Each brush of a 24 V motor slides in a live brass guide. This part holds that guide in an aluminium housing and insulates it. Radii are from the motor axis.

- Housing hole: Ø15 down to radius 27 with a 118° step, then Ø13 to the inner wall at radius 19.5. A keyway 2 mm wide reaches 7.3 mm from the hole's axis.
- Guide: Ø10.4, from radius 13.7 to 30.5, with two flats 7.5 mm apart up to radius 22.7, and a knurl (not drawn) within the sleeve. It may neither turn nor slide.
- A cap with an M12 x 1 thread screws in from outside and presses a contact plate Ø10.6 onto the guide's end.
- Warm, with carbon dust.
- 1,600 a year. The maker has no unscrewing moulds.

To lock the guide without extra parts, I mould the sleeve round it. The plastic grips its flats over the last 3.2 mm of their length and fills in round the rest. The flats' ends stop the guide inward, and the knurl holds it outward when the cap is off. PA6-GF30 insulates and stays stiff when warm.

Outside, the sleeve is drafted: Ø14.9 and Ø12.9 are the wide ends of head and nose. The gap for adhesive in the housing grows inward, from 0.09 to 0.2 mm a side round the head and from 0.05 to 0.15 mm round the nose. The step seats on the one in the hole and sets the depth. A rib 1.9 mm wide by the step and 1.7 mm at the tip runs in the keyway, so the brush can't twist.

The wall round the guide is 1.15 mm at the nose's tip and 1.25 mm by the step. Beyond the guide's end the bore is Ø11, with room for the contact plate. The M12 thread is tapped after moulding, 6 mm deep from the mouth. The sleeve ends at radius 38.

CAD program (CadQuery, mm):

```python
"""Brush sleeve. z runs outward from its inner end, which lies at radius 19.5 from the motor axis; +y, the rib's side, points up along that axis."""

import math
import cadquery as cq

MOULD_DRAFT = 0.8
DRILL_POINT = 118
SLEEVE_D, SLEEVE_R = 15, (19.5, 38)
SLEEVE_NOSE_D, SLEEVE_STOP_R, SLEEVE_KEYWAY = 13, 27, (2, 7.3)  # the sleeve stops on the step of its hole, and a rib in this keyway keeps the brush upright
BRUSH_THREAD, BRUSH_PITCH, SLEEVE_THREAD_L = 12, 1, 6  # cut after moulding, as the shop has no unscrewing mould
GUIDE_D, GUIDE_R, GUIDE_FLATS, GUIDE_FLAT_L = 10.4, 13.7, 7.5, 9  # flats and a knurl key the guide in the sleeve that is moulded round it
BRUSH_L = 19.1
BRUSH_PLATE_T = 0.6
GLUE_GAP = 0.05
COMMUTATOR_D = 24


def point_length(d, angle=DRILL_POINT):
    return d / 2 / math.tan(math.radians(angle / 2))


BRUSH_SEAT_R = COMMUTATOR_D / 2 + BRUSH_L
SLEEVE_L = SLEEVE_R[1] - SLEEVE_R[0]
GUIDE_L = BRUSH_SEAT_R - BRUSH_PLATE_T - GUIDE_R
GUIDE_END = GUIDE_R + GUIDE_L - SLEEVE_R[0]  # in the sleeve; the cap clamps the brush's contact plate on this end


def guide_outside():
    x = (GUIDE_FLATS + GUIDE_D) / 2
    flats = (
        cq.Workplane("XY")
        .pushPoints([(x, 0), (-x, 0)])
        .box(GUIDE_D, GUIDE_D, GUIDE_FLAT_L, centered=(True, True, False))
    )
    return cq.Workplane("XY").circle(GUIDE_D / 2).extrude(GUIDE_L).faces("<Z or >Z").edges().chamfer(0.1).cut(flats)


def sleeve_moulding():
    slope, stop = math.tan(math.radians(MOULD_DRAFT)), SLEEVE_STOP_R - SLEEVE_R[0]
    head, nose, core = SLEEVE_D / 2 - GLUE_GAP, SLEEVE_NOSE_D / 2 - GLUE_GAP, (BRUSH_THREAD - BRUSH_PITCH) / 2
    shoulder = [(r, stop - point_length(SLEEVE_D - 2 * r)) for r in (nose, head - slope * (SLEEVE_L - stop))]
    body = (
        cq.Workplane("XZ")
        .polyline([
            (0, 0),
            (nose - slope * stop, 0),
            *shoulder,
            (head, SLEEVE_L),
            (core + slope * (SLEEVE_L - GUIDE_END), SLEEVE_L),
            (core, GUIDE_END),
            (0, GUIDE_END),
        ])
        .close()
        .revolve(360, (0, 0, 0), (0, 1, 0))
    )
    width, height = (size - 2 * GLUE_GAP for size in SLEEVE_KEYWAY)
    draft = 2 * slope * stop
    rib = (
        cq.Workplane("XY", origin=(0, height / 2, 0))
        .rect(width - draft, height - draft)
        .workplane(offset=stop)
        .rect(width, height)
        .loft(ruled=True)
    )
    return body.union(rib).cut(guide_outside().translate((0, 0, GUIDE_R - SLEEVE_R[0])))


thread = cq.Workplane("XY", origin=(0, 0, SLEEVE_L)).circle(BRUSH_THREAD / 2).extrude(-SLEEVE_THREAD_L)

result = sleeve_moulding().cut(thread)
```
